The dust chamber of a vacuum robot has a flat lift-off cover, and the joint must hold suction. Dimensions run back from the cover's front edge.

- Cover: 384 wide, 227 long, corners R20 in front and R4 behind. The rim below has the same width and front corners, and runs on behind the cover.
- Opening in the rim: 364 wide, from 21 to 205 mm.
- Four hard stops, ø10, stand on the rim at 9 and 216 mm, 100 either side of the middle. They hold the cover 4 mm above the rim.
- The seal stays on the cover when it is lifted off, every few days.
- Hand knobs close it, so it must seal at light pressure.
- Fine dust, room temperature.
- 20 a year.

At the sides only 10 mm of rim is left for sealing. A frame that narrow would stretch and wander while it is being stuck on. I therefore make the gasket a full sheet with the cover's outline, so it is glued edge to edge and locates itself. The extra foam over the opening does no harm.

Closed-cell foam seals at hand pressure and doesn't let air through its cut edges. At 6 mm thick it is squeezed to the 4 mm that the stops leave, by a third: enough to take up an uneven rim, and the stops prevent the knobs from crushing it further.

Four 11 mm holes clear the stops. Between the holes and the opening at least 5.5 mm of foam remains, so the seal isn't broken there. It is cut flat from sheet.

CAD program (CadQuery, mm):

```python
"""Cover gasket. The cover's front edge lies at y = -277, and y runs back from there."""

import cadquery as cq

SIDES = (-1, 1)  # left, right
RIM_W = 384
RIM_FRONT = -277
RIM_R = 20
COVER_BACK = -50
KNOB_X = 100
KNOB_Y = (-268, -61)
GASKET_T = 6
KNOB_HOLE = 10

t = GASKET_T
hole = KNOB_HOLE + 1
back = COVER_BACK

result = (
    cq.Workplane("XY")
    .center(0, (RIM_FRONT + back) / 2)
    .rect(RIM_W, back - RIM_FRONT)
    .extrude(t)
    .edges("|Z and <Y")
    .fillet(RIM_R)
    .edges("|Z and >Y")
    .fillet(4)
)
knobs = (
    cq.Workplane("XY")
    .pushPoints([(s * KNOB_X, y) for s in SIDES for y in KNOB_Y])
    .circle(hole / 2)
    .extrude(t)
)
result = result.cut(knobs)
```
